We need the lower half of a robot vacuum cleaner's bumper. It carries the upper half and slides back 5 mm when the 3 kg machine hits something at 0.25 m/s. Oblique hits must register too. Datum: floor under the robot's centre, y forward, z up, mm.

- Upper half: outer radius 182 about (0, 4), meets this part at z 42. Its screw bosses end at z 60 at (±81, 157) and (±142, 103), and take ST2.2 screws with Ø4.2 heads. A rebate inside its lower edge, of radius 180.85 and 2.15 high, takes a lip. At z 42 its ends lie on two lines that run out from (0, 142) and back at 26 degrees.
- Chassis posts: Ø7 at (±50, 148), Ø5.6 at (±50, 97). Shoulder at z 14 on the front pair, Ø11 washers at z 16.7 on all four. At the rear, a rib at y 91 gives support at z 14.
- Return springs: Ø6.6, 18 long, along y at x ±50, z 38, from y 114 forward, about 1 N each. Their seats on the chassis are 9.6 wide, stand up from its floor between y 111.6 and 114, and have pegs to y 117.
- Microswitch levers: x ±65.5, z 22, trip at y 134.3.
- Chassis front: radius 165 at z 42, with openings 22 wide at x ±50.
- Roller motor: Ø24.4, along x from -73.5 to -43, centre at y 96.4, z 40; its underside is at z 27.8.

Stay above z 10 to clear rugs. 60,000 a year.

The skirt must be a shell outside and a slide inside, and one ABS moulding does both. Two channels, 20 mm wide, reach back under the washers. Their 2.4 mm floors have 0.3 mm of play in the 2.7 mm gap.

The front slots are 7.3 mm wide and guide closely on the Ø7 posts. The rear ones are 9.2 mm wide on Ø5.6 posts, so over the 51 mm between them the bumper can turn about 2 degrees in an oblique hit. Walls on the channels carry 4 mm foam pads for the switches; the pads' faces rest at y 136.8, so the levers trip after 2.5 mm.

A rib at the nose stands 5 mm ahead of the chassis and meets it at z 42, so the channels don't take the blow of a straight hit on the nose. In an oblique or off-centre one the bumper turns, the rib stays clear and the slots bear on the posts, so the channels do carry load. Run the 3 kg machine with the first mouldings into a table leg at 0.25 m/s, obliquely and off centre, and look for cracks round the slots. The outer wall starts at z 14. The rooms under the spring pegs are open below, so the mould needs no slides there.

The part in FreeCAD (millimetres):

```python
"""Bumper skirt."""

import math
import FreeCAD as App
import Part
from FreeCAD import Vector

SIDES = (1, -1)  # right, left
WALL = 2.4  # shells and chassis
PLATE = 2  # under the heads of the bumper's screws
RIB = 1.4
RIB_DRAFT = 0.6  # degrees, ribs and bosses
SHUT_OFF = 3  # degrees, edges where the halves of a mould meet
LAP = 1.1
LAP_H = 2
SMALL_CLEAR = 2.5
FLOOR = 10
SPLIT = 42
TOP = 90
SOLE = FLOOR - PLATE
CHASSIS_LEAN = 2
BOW_R = 165
CUT_ANGLE = 26
TRAVEL = 5  # the switches trip after 2.5, at the latest after 3.3
SKIRT_Z, SKIRT_FOOT, SKIRT_IN, SEAM = 14, 8, 170, 0.6
BUMPER_Y = 4
BUMPER_R = 182
BUMPER_CUT_Y = 145
BUMPER_BOSS_R, BUMPER_BOSS_ANGLES, BUMPER_BOSS_Z = 173, (28, 55), 60
TONGUE_X, TONGUE_W, TONGUE_Y, TONGUE_WEB = 50, 20, 90, 1.6  # two channels that slide on the chassis
TONGUE_LOW, TONGUE_RISE, TONGUE_TOP = 24, 116, 41  # their webs pass under the roller motor, and rise to the skirt
GUIDE_Y = 148
GUIDE_D = 7
GUIDE_PLAY = 0.15
TAIL_Y, TAIL_D, TAIL_PLAY = 97, 5.6, 1.8  # post in its rear slot, whose play lets an oblique hit turn the bumper by 2 degrees
BUFFER_Y = 132
BUFFER_Z = 38
BUFFER_D = 6.6
BUFFER_L = 18
PEG_D, PEG_L = 4.4, 3
BUMP_SWITCH, STRIKER_X, STRIKER_GAP = (72, 125.5, 18.5), 65.5, 11.3  # the gap runs from the switch's holes to its pad
SWITCH_T = 6.4
SWITCH_PAD = (7, 5, 4)


def sin(angle):
    return math.sin(math.radians(angle))


def cos(angle):
    return math.cos(math.radians(angle))


def tan(angle):
    return math.tan(math.radians(angle))


def polar(r, angle):
    """The point at r, the angle being taken from straight ahead toward the right."""
    return r * sin(angle), r * cos(angle)


BUMPER_BOSSES = [(s * x, y + BUMPER_Y) for x, y in (polar(BUMPER_BOSS_R, a) for a in BUMPER_BOSS_ANGLES) for s in SIDES]
STRIKER_Y = BUMP_SWITCH[1] + STRIKER_GAP + SWITCH_PAD[2]


def shape(points, rounds=None):
    """A polygon; rounds gives the radius at some of its corners, by their number."""
    rounds = rounds or {}
    corners = []
    for k, p in enumerate(points):
        if k not in rounds:
            corners.append([p])
            continue
        r = rounds[k]
        a = (points[k - 1] - p).normalize()
        b = (points[(k + 1) % len(points)] - p).normalize()
        half = math.degrees(a.getAngle(b)) / 2
        middle = (a + b).normalize()
        corners.append([p + a * (r / tan(half)), p + middle * (r / sin(half) - r), p + b * (r / tan(half))])
    edges = []
    for k, corner in enumerate(corners):
        if len(corner) == 3:
            edges.append(Part.Arc(*corner).toShape())
        edges.append(Part.LineSegment(corner[-1], corners[(k + 1) % len(corners)][0]).toShape())
    return Part.Face(Part.Wire(edges))


def plate(x0, x1, y0, y1, z0, z1, r=0):
    """An upright-sided plate or window, with r at its corners."""
    points = [Vector(x0, y0, z0), Vector(x1, y0, z0), Vector(x1, y1, z0), Vector(x0, y1, z0)]
    return shape(points, {k: r for k in range(4)} if r else None).extrude(Vector(0, 0, z1 - z0))


def block(x0, x1, y0, y1, z0, z1, draft=RIB_DRAFT, grow=0):
    """A block drawn from z0 up to z1; it narrows on the way."""
    a, b, h = abs(x1 - x0) / 2 + grow, abs(y1 - y0) / 2 + grow, z1 - z0
    lean = h * tan(draft)
    wedge = Part.makeWedge(-a, 0, -b, lean - b, lean - a, a, h, b, b - lean, a - lean)
    wedge.Placement = App.Placement(Vector((x0 + x1) / 2, (y0 + y1) / 2, z0), App.Rotation(Vector(1, 0, 0), 90))
    return wedge


def post(x, y, d, z0, z1, draft=RIB_DRAFT):
    """A round boss or cored hole, d across at z0."""
    return Part.makeCone(d / 2, d / 2 - (z1 - z0) * tan(draft), z1 - z0, Vector(x, y, z0))


def bore(x, y, d, z0, z1):
    return Part.makeCylinder(d / 2, z1 - z0, Vector(x, y, z0))


def rod(start, end, d):
    way = end - start
    return Part.makeCylinder(d / 2, way.Length, start, way)


def turned(points, rounds=None, y=0):
    """A profile of (r, z), revolved about the upright through (0, y)."""
    profile = shape([Vector(0, y - r, z) for r, z in points], rounds)
    return profile.revolve(Vector(0, y, 0), Vector(0, 0, 1), 360)


def across(points, x0, x1, rounds=None):
    """A profile of (y, z), drawn from x0 to x1."""
    return shape([Vector(x0, y, z) for y, z in points], rounds).extrude(Vector(x1 - x0, 0, 0))


def swept_back(apex, z, reach=220):
    """All that lies behind two lines which run out and back from (0, apex)."""
    tip = apex - reach * tan(CUT_ANGLE)
    points = [(0, apex), (-reach, tip), (-reach, -reach), (reach, -reach), (reach, tip)]
    return shape([Vector(x, y, z) for x, y in points])


def bumper_ends():
    """Its two front faces lean back on the way down, by SHUT_OFF."""
    h = TOP - (SKIRT_Z - 1)
    return swept_back(BUMPER_CUT_Y, TOP).extrude(Vector(0, -h * tan(SHUT_OFF) / cos(CUT_ANGLE), -h))


def skirt_body(inset):
    def side(z):
        return BUMPER_R - inset - (SPLIT - z) * tan(CHASSIS_LEAN), z

    rim = [side(SPLIT + 2 * LAP_H)] if inset else [side(SPLIT - SEAM), (BUMPER_R - SEAM, SPLIT)]
    return turned([(0, SKIRT_Z + inset), side(SKIRT_Z + inset), *rim, (0, rim[-1][1])], {1: SKIRT_FOOT - inset}, BUMPER_Y)


def skirt_counterbores():
    return [post(x, y, 5.7, SKIRT_Z, BUMPER_BOSS_Z - PLATE) for x, y in BUMPER_BOSSES]


def peg_room(x, y, way):
    """The open room under the peg of a spring seat; its three free sides lean as a shut-off does."""
    lean, half = (BUFFER_Z - SOLE) * tan(SHUT_OFF), PEG_D / 2 + 0.3
    room = block(x - half, x + half, y - way * WALL, y + way * (PEG_L + 0.5), SOLE, BUFFER_Z, draft=SHUT_OFF, grow=lean)
    return room.common(block(x - TONGUE_W, x + TONGUE_W, y - way * 0.5, y + way * BUFFER_L, SOLE, BUFFER_Z))


def spring_seat(x, y, way, width, foot):
    """A wall at y that faces ahead (way 1) or back (way -1), with a peg for the bumper's spring."""
    lean = (BUFFER_Z - foot) * tan(RIB_DRAFT)
    wall = block(x - width / 2, x + width / 2, y + way * lean, y - way * WALL, foot, BUFFER_Z + BUFFER_D / 2 + 0.5)
    wall = wall.cut(peg_room(x, y, way))
    return wall.fuse(rod(Vector(x, y - way, BUFFER_Z), Vector(x, y + way * PEG_L, BUFFER_Z), PEG_D)).removeSplitter()


def guide_slot(x, y0, y1, r, z0, z1):
    """A slot along y, whose ends are centred on y0 and y1."""
    edges = [
        Part.Arc(Vector(x - r, y1, z0), Vector(x, y1 + r, z0), Vector(x + r, y1, z0)),
        Part.LineSegment(Vector(x + r, y1, z0), Vector(x + r, y0, z0)),
        Part.Arc(Vector(x + r, y0, z0), Vector(x, y0 - r, z0), Vector(x - r, y0, z0)),
        Part.LineSegment(Vector(x - r, y0, z0), Vector(x - r, y1, z0)),
    ]
    return Part.Face(Part.Wire([e.toShape() for e in edges])).extrude(Vector(0, 0, z1 - z0))


def tongue():
    """The right one of two channels; each slides under two washers, and the spring's fixed seat stands in its window."""
    floor, x0, x1, nose = SKIRT_Z + WALL, TONGUE_X - TONGUE_W / 2, TONGUE_X + TONGUE_W / 2, BUMPER_R + BUMPER_Y
    low = across([(TONGUE_Y - 1, TONGUE_LOW), (TONGUE_RISE, TONGUE_LOW), (BUFFER_Y - 1, SPLIT), (TONGUE_Y - 1, SPLIT)], x0 - 1, x1 + 1, {1: 8})
    webs = [
        block(x, x + TONGUE_WEB, TONGUE_Y, nose, floor, TONGUE_TOP).cut(low).common(skirt_body(WALL / 2))
        for x in (x0, x1 - TONGUE_WEB)
    ]

    striker_end = STRIKER_X + SWITCH_PAD[0] / 2 + 0.5
    channel = plate(x0, x1, TONGUE_Y, nose, SKIRT_Z, floor)
    channel = channel.fuse(plate(x1 - 1, striker_end, STRIKER_Y, STRIKER_Y + WALL, SKIRT_Z, floor)).removeSplitter()
    channel = channel.common(bore(0, BUMPER_Y, 2 * (SKIRT_IN + 2), SKIRT_Z - 1, floor + 1))

    guide_y = GUIDE_Y + GUIDE_PLAY
    tail_y = TAIL_Y + TRAVEL / 2 + GUIDE_PLAY
    tail_w, tail_l = TAIL_D + 2 * TAIL_PLAY, TAIL_D + TRAVEL + 1.3
    channel = channel.cut([
        guide_slot(TONGUE_X, guide_y, guide_y + TRAVEL, GUIDE_D / 2 + GUIDE_PLAY, SKIRT_Z - 1, floor + 1),
        plate(TONGUE_X - tail_w / 2, TONGUE_X + tail_w / 2, tail_y - tail_l / 2, tail_y + tail_l / 2, SKIRT_Z - 1, floor + 1, TAIL_D / 2),
        plate(x0 + 3.5, x1 - 3.5, BUFFER_Y - BUFFER_L - WALL - 1, BUFFER_Y + 0.5, SKIRT_Z - 1, floor + 1, 1),
    ])

    channel = channel.fuse(webs + [spring_seat(TONGUE_X, BUFFER_Y, -1, TONGUE_W - TONGUE_WEB, floor)]).removeSplitter()
    striker = block(x1 - 1, striker_end, STRIKER_Y, STRIKER_Y + WALL, floor, BUMP_SWITCH[2] + SWITCH_T + 0.5)  # carries the switch's pad
    return channel.fuse(striker).removeSplitter()


floor, right = SKIRT_Z + WALL, tongue()
# meets the chassis' bow at the height of the seam, so that the tongues don't carry a straight hit on the nose
stop = block(-RIB / 2 - 0.2, RIB / 2 + 0.2, BOW_R + TRAVEL - (SPLIT - floor) * tan(RIB_DRAFT), BUMPER_R + BUMPER_Y, floor, SPLIT)
stop = stop.common(skirt_body(WALL * 0.75))

skirt = skirt_body(0).fuse(bore(0, BUMPER_Y, 2 * (BUMPER_R - WALL + LAP), SPLIT, SPLIT + LAP_H)).removeSplitter()
skirt = skirt.cut([skirt_body(WALL), bore(0, BUMPER_Y, 2 * SKIRT_IN, SKIRT_Z, floor)])
skirt = skirt.cut(bumper_ends())
skirt = skirt.fuse([post(x, y, 8.7, SKIRT_Z, BUMPER_BOSS_Z) for x, y in BUMPER_BOSSES]).removeSplitter()
skirt = skirt.cut(skirt_counterbores() + [bore(x, y, SMALL_CLEAR, SPLIT, BUMPER_BOSS_Z) for x, y in BUMPER_BOSSES])
skirt = skirt.fuse([stop, right, right.mirror(Vector(0, 0, 0), Vector(1, 0, 0))]).removeSplitter()

result = skirt
Part.show(result)
```
